On a travelling beam, this cover keeps glue strings and hands out of a cable chain. Measured from the beam's underside, midway between its front and rear faces and midway between the two side tracks that carry it (70 mm left of the middle of the beam's length, seen from the front), with x to the right and y to the rear, the chain fills y = 39 to 85 mm up to z = 116 and sweeps, with the arm that pulls it, from x = -458 to 454, while a hose loop leaves forward under the cover's front edge at up to z = 113; the cover fixes to two upright bars whose rear faces lie at y = -20, with M5 holes at x = ±454.5, z = 130, and to two brackets whose faces lie at y = 107, with M4 holes at x = ±450, z = 42. A shelf below ends at y = 107, its underside at z = -11; the beam runs at 1 m/s, so weight counts, and 200 are needed a year.

The cover carries nothing but itself and rides on a fast beam, so I use the thinnest sheet that still holds its shape through bends: 0.91 mm stainless, about 2 kg. Bare 304 lets glue be peeled off and has no paint to chip.

It is one sheet with two bends, open at both ends and below. The back drops to z = -11 and closes off the edge of the shelf. The top lies at z = 142, some 25 mm above the chain. At the front a 24 mm lip stiffens the long edge and takes the M5 screws. It ends at z = 118, which leaves 5 mm over the hose.

It keeps hands out only from above and behind, so that need is missed. Under the lip a slot 78 mm high stays open down to the beam's top at z = 40, with the chain 59 mm behind the lip, and a hand also gets in at the ends. Arm and hose travel along that slot, so the cover can't close it, and cheeks on the ends would still leave the front open. The cure has to stand round the machine, and I put the choice to the lead engineer: fixed guards with an interlocked door, or fixed guards with a light curtain on the side where the operator loads. Door or curtain must stop beam and chain before a hand reaches them, and until one is fitted the machine must not be used.

The length of 928 mm covers the whole sweep of chain and arm, with 6 mm to spare at one end and 10 at the other. Outline and four holes are laser-cut flat and the edges brushed before bending.

CAD program (build123d, mm):

```python
"""Hood."""

from build123d import *

T09 = 0.91
T12 = 1.21
EDGE_BREAK = 0.25  # brushed onto the cut edges of panels and posts that are too large to tumble
CLEAR = {3: 3.4, 4: 4.5, 5: 5.5, 6: 6.6, 8: 9}
PROFILE = 40
HALF = PROFILE / 2
HOOD_HALF = 464
HOOD_TOP = 142
HOOD_LIP = 24
HOOD_BACK = 107
TRAY_Z = -10
BAR_W = 19
BAR_SCREW_Z = HOOD_TOP - HOOD_LIP / 2
HOOD_ANGLE_X = 450
ANGLE_HOLES = (13, 52)
BAR_X = HOOD_HALF - BAR_W / 2
Y = Vector(0, 1, 0)
Z = Vector(0, 0, 1)
CUT = Mode.SUBTRACT
ON_BASE = (Align.CENTER, Align.CENTER, Align.MIN)


def boss(points, way, d, length, mode=Mode.ADD):
    with Locations(*[Plane(origin=p, z_dir=way).location for p in points]):
        Cylinder(d / 2, length, align=ON_BASE, mode=mode)


def holes(points, way, d, depth):
    boss(points, way, d, depth, CUT)


def folded(plane, points, t, length):
    """Sheet that lies left of a line of corners, bent at an inside radius of one thickness."""
    line = [Vector(p) for p in points]
    lefts = [Z.cross(b - a).normalized() for a, b in zip(line, line[1:])]
    pairs = list(zip([lefts[0], *lefts], [*lefts, lefts[-1]]))
    other = [p + (a + b) * (t / (1 + a.dot(b))) for p, (a, b) in zip(line, pairs)]
    with BuildSketch(plane) as strip:
        Polygon(*line, *other[::-1], align=None)
        for p, q, (a, b) in list(zip(line, other, pairs))[1:-1]:
            for corner, radius in zip((p, q) if a.cross(b).Z > 0 else (q, p), (2 * t, t)):
                fillet(strip.vertices().sort_by_distance(corner)[0], radius)
    extrude(strip.sketch, length, dir=plane.z_dir)


def break_edges(sheet, t, size):
    """Chamfers outline and openings on both faces. Holes for screws and clinch fasteners stay square; a size of 0 leaves the piece as cut."""
    if size:
        skins = [face for face in sheet.faces() if 2 * face.area / sum(edge.length for edge in face.edges()) > t]
        cuts = {edge for face in sheet.faces() if face not in skins for edge in face.edges()}
        chamfer([edge for face in skins for edge in face.edges() if edge in cuts and not (edge.is_closed and 2 * edge.radius < 12)], size)


edge = EDGE_BREAK

back = HOOD_BACK + T09
with BuildPart() as hood:
    folded(Plane.YZ.offset(-HOOD_HALF), [(back, TRAY_Z - T12), (back, HOOD_TOP), (-HALF, HOOD_TOP), (-HALF, HOOD_TOP - HOOD_LIP)], T09, 2 * HOOD_HALF)
    holes([(s * BAR_X, -HALF, BAR_SCREW_Z) for s in (-1, 1)], Y, CLEAR[5], T09)
    holes([(s * HOOD_ANGLE_X, HOOD_BACK, TRAY_Z + ANGLE_HOLES[1]) for s in (-1, 1)], Y, CLEAR[4], T09)
    break_edges(hood, T09, edge)

result = hood.part
```
